This part carries the four bars of a magnetic grate and bolts it to an existing flange, 300 mm outside with a 260 mm opening. From the centre, with x across the bars, eight M8 bolts lie on a 280 mm circle at 0, 62, 90, 118, 180, 242, 270 and 298 degrees. Eight upright brackets of 4.76 mm 304 stainless plate, 19 mm wide, are welded to the free face. Their inner faces are at y = ±133.25 for those centred on x = ±32, and at y = ±94.25 for those on x = ±96; each needs 3 mm of face beyond its outer side for the weld. A hand may pull a bar with 200 N, 18 mm above that face, and 300 N of product may lie on the bars. Product and washing water wet it. The shop makes 300 a year in short batches.

The flange settles the outline: 300 mm outside and a 260 mm bore, so the ring doesn't narrow the opening. I make it from the brackets' own 4.76 mm 304 plate. One stock then serves both, the weld joins like to like, and the steel stands washing. The flange behind it backs it against bending.

Laser cutting suits 300 a year, as it needs no tool. The holes are 9 mm, a plain clearance for M8, and leave 5.5 mm of metal on each side, more than the plate's thickness. A 16 mm washer on the middle bolt of each group of three clears the nearest bracket by 14.5 mm.

The brackets at x = ±96 overhang the bore by about 2 mm at one corner. I accept that rather than narrow the bore. The ring is deburred in a vibratory trough, then blasted and passivated after the brackets are welded on, so that the heat tint goes too.

CAD program (CadQuery, mm):

```python
"""Flange ring."""

import cadquery as cq

PLATE_T = 4.76  # ring and lugs, 3/16 inch stock plate
RING_D = 300
RING_BORE = 260
BOLT_CIRCLE = 280
BOLT_HOLE_D = 9  # clearance for M8 mounting bolts, ISO 273 medium
BOLT_SPREAD = 28  # degrees between the three holes at each end of the rods
BOLT_ANGLES = [0, 180] + [end + k * BOLT_SPREAD for end in (90, 270) for k in (-1, 0, 1)]

ring = (
    cq.Workplane("XY")
    .circle(RING_D / 2)
    .circle(RING_BORE / 2)
    .extrude(PLATE_T)
)

bolt_holes = cq.Workplane("XY")
for angle in BOLT_ANGLES:
    bolt_holes = bolt_holes.add(
        cq.Workplane("XY")
        .center(BOLT_CIRCLE / 2, 0)
        .circle(BOLT_HOLE_D / 2)
        .extrude(PLATE_T)
        .rotate((0, 0, 0), (0, 0, 1), angle)
    )

result = ring.cut(bolt_holes.combine())
```
